Middle housing of an underwater turbine, 0.4 m deep for a year. It holds a small alternator dry and in line with the propeller's shaft. Datum: front joint, z = 0, positive downstream.

- In front, a nose 45 mm across has a register of 30 mm bore, 6 deep. A 19 mm ball bearing ends flush with the register's floor, and its outer ring must be held there; its inner ring turns.
- An elastic coupling, 11 mm across, turns between z = -3 and 13.
- Alternator: 28 across and 28 long, 7 mm pilot, two M2 threads 12 apart, shaft reaching 12 forward of its face. Its lead needs a few millimetres behind it.
- Behind, a cap enters with a 29.94 mm spigot, 6 long.
- O-rings of 27 x 1.5 are in stock. M3 screws come from both ends on radius 18.75, at 45 degrees and every 90.
- 40 a year.

I turn it from acetal bar, 45 mm across to match the nose, with all the diameters that align the shafts cut on one axis.

The front spigot is 29.94 mm and 6 long. Its groove, 27.6 across and 2.1 wide, squeezes the 1.5 mm O-ring to 1.2, by 20%. The spigot's end presses on the bearing's outer ring. A 16.5 mm bore inside it stays clear of the inner ring and gives the coupling room to turn.

A 3 mm wall from z = 16 to 19 carries the alternator, centred by a 7 mm hole and held by two M2 screws from the front. Its shaft then reaches z = 7, well into the coupling.

The rear room is 30 mm in bore. The alternator ends at 47 and the cap's spigot begins at 52, so the lead has 5 mm. That makes the body 58 long. Each end has four M3 threads, 10 deep, with over 2 mm of wall to the bore.

The part in FreeCAD (millimetres):

```python
"""Pod body."""

import FreeCAD as App
import Part
from FreeCAD import Vector
from math import cos, radians, sin, tan

CLEAR = {2: 2.4, 3: 3.4, 4: 4.5, 5: 5.5, 6: 6.6}  # ISO 273 medium
PITCH = {2: 0.4, 3: 0.5, 4: 0.7, 5: 0.8, 6: 1, 6.35: 0.907, 8: 1.25, 12: 1.5, 20: 1.5}
CORE = {2: 1.6, 3: 2.5, 4: 3.3, 5: 4.2, 6: 5, 6.35: 5.5, 8: 6.8, 12: 10.5, 20: 18.5}
BREAK = 0.5  # lead-in chamfers
RUN = 0.06  # play of a running fit, taken off the shaft
MOTOR_PILOT = 7
POD_D, POD_BORE, POD_L, POD_SCREW_R = 45, 30, 58, 18.75
SPIGOT_L, GROOVE_D, GROOVE_W = 6, 27.6, 2.1  # piston groove for a 27 x 1.5 O-ring
COUPLING_ROOM, BULKHEAD_AT, BULKHEAD_T = 16.5, 16, 3
GENERATOR_HOLES = 12


def polar(r, angle, z=0):
    return (r * cos(radians(angle)), r * sin(radians(angle)), z)


def ring(r, count, start=0, z=0):
    return [polar(r, start + k * 360 / count, z) for k in range(count)]


def half_section(points):
    """A closed outline of (radius, height) in the XZ plane, to be revolved about Z."""
    corners = [Vector(r, 0, z) for r, z in points]
    return Part.Face(Part.makePolygon(corners + corners[:1]))


def turned(points):
    return half_section(points).revolve(Vector(0, 0, 0), Vector(0, 0, 1), 360)


def pair(at, spacing):
    return [(at[0] + side * spacing / 2, at[1]) for side in (-1, 1)]


def point_of(d):
    """Length of a 118 degree drill point."""
    return d / 2 / tan(radians(59))


def tap_drill_depth(d, thread):
    return round(thread + 3 * PITCH[d], 1)


def tapped(d, thread, depth=None):
    """A blind tapped hole down the local z axis, drilled three pitches deeper than its thread unless a depth is given."""
    depth, r = depth or tap_drill_depth(d, thread), CORE[d] / 2
    return turned([(0, 0), (d / 2, 0), (d / 2, -thread), (r, -thread), (r, -depth), (0, -depth - point_of(2 * r))])


def below(x, y, z=0):
    """A place on a face that looks down."""
    return App.Placement(Vector(x, y, z), App.Rotation(Vector(1, 0, 0), 180))


POD_SCREWS = ring(POD_SCREW_R, 4, 45)
SPIGOT_R = (POD_BORE - RUN) / 2


def spigot(root, way):
    """Outline of a spigot with its O-ring groove, from its root outward."""
    land = (SPIGOT_L - GROOVE_W) / 2
    steps = [(SPIGOT_R, 0), (SPIGOT_R, land), (GROOVE_D / 2, land), (GROOVE_D / 2, land + GROOVE_W),
             (SPIGOT_R, land + GROOVE_W), (SPIGOT_R, SPIGOT_L - BREAK), (SPIGOT_R - BREAK, SPIGOT_L)]
    return [(r, root + way * z) for r, z in steps]


wall_end = BULKHEAD_AT + BULKHEAD_T
body = turned([(POD_D / 2 - BREAK, POD_L), (POD_D / 2, POD_L - BREAK), (POD_D / 2, 0), *spigot(0, -1),
               (COUPLING_ROOM / 2, -SPIGOT_L), (COUPLING_ROOM / 2, BULKHEAD_AT),
               (MOTOR_PILOT / 2, BULKHEAD_AT), (MOTOR_PILOT / 2, wall_end),
               (POD_BORE / 2, wall_end), (POD_BORE / 2, POD_L - BREAK), (POD_BORE / 2 + BREAK, POD_L)])

screw_hole = tapped(3, 10)
holes = [screw_hole.translated(Vector(x, y, POD_L)) for x, y, _ in POD_SCREWS]
holes += [screw_hole.transformed(below(x, y).toMatrix()) for x, y, _ in POD_SCREWS]
holes += [Part.makeCylinder(CLEAR[2] / 2, BULKHEAD_T + 2, Vector(x, y, BULKHEAD_AT - 1))
          for x, y in pair((0, 0), GENERATOR_HOLES)]

result = body.cut(holes)
Part.show(result)
```
